- This is the small trailing wheel that carries the tail of a 2.7 kg toy robot.
- Datum: the wheel's axle, 14 mm above the floor.
- It turns on a fixed steel pin of 3 mm.
- The fork's cheeks are 12.9 mm apart at the axle and 12.5 at the bridge, whose underside is 17 mm above the axle.
- A pin head of 8 mm diameter hangs 1.5 mm below the bridge, centred 6 mm ahead of the axle.
- Load up to 15 N. Rolling speed 0.21 m/s, about 145 rpm.
- The fork swivels about a vertical axis 6 mm ahead, so the wheel must also twist easily on the spot.
- Hard floors and short carpet, with dust and hair; nobody will oil it.
- Yearly need: 20,000.

Nylon runs dry on a steel pin, so the wheel needs no bush. The axle height sets the diameter at 28 mm. The hub is 12 mm long, nearly the full gap between the cheeks, which keeps the wheel upright and spreads the load: 15 N / (3 × 12) = 0.4 MPa. Its 3.2 mm bore leaves 0.2 mm of play.

A solid wheel would be 12 mm thick and sink as it cools. Instead a 2.4 mm web in the middle joins a hub with 2 mm walls to an 11 mm wide rim.

The tread is crowned, 0.15 mm lower at 4 mm from the middle and more steeply bevelled beyond. It touches a hard floor near its centre line, so it twists with little scrub when the fork swings. The crown is also the parting line, and both sides of the moulding are alike.

The model, in CadQuery:

```python
"""Caster wheel."""

import cadquery as cq

CASTER_D = 28
CASTER_W = 12
CASTER_PIN = (3, 18)

r, half, bore = CASTER_D / 2, CASTER_W / 2, CASTER_PIN[0] / 2 + 0.1
side = [(bore, half), (bore + 2, half), (bore + 2.2, 1.2), (r - 3, 1.2), (r - 2.6, half - 0.5), (r - 1, half - 0.5), (r - 0.15, half - 2)]
wheel = (
    cq.Workplane("XZ")
    .polyline([*side, (r, 0), *[(x, -z) for x, z in side[::-1]]])
    .close()
    .revolve(360, (0, 0), (0, 1))
)

result = wheel
```
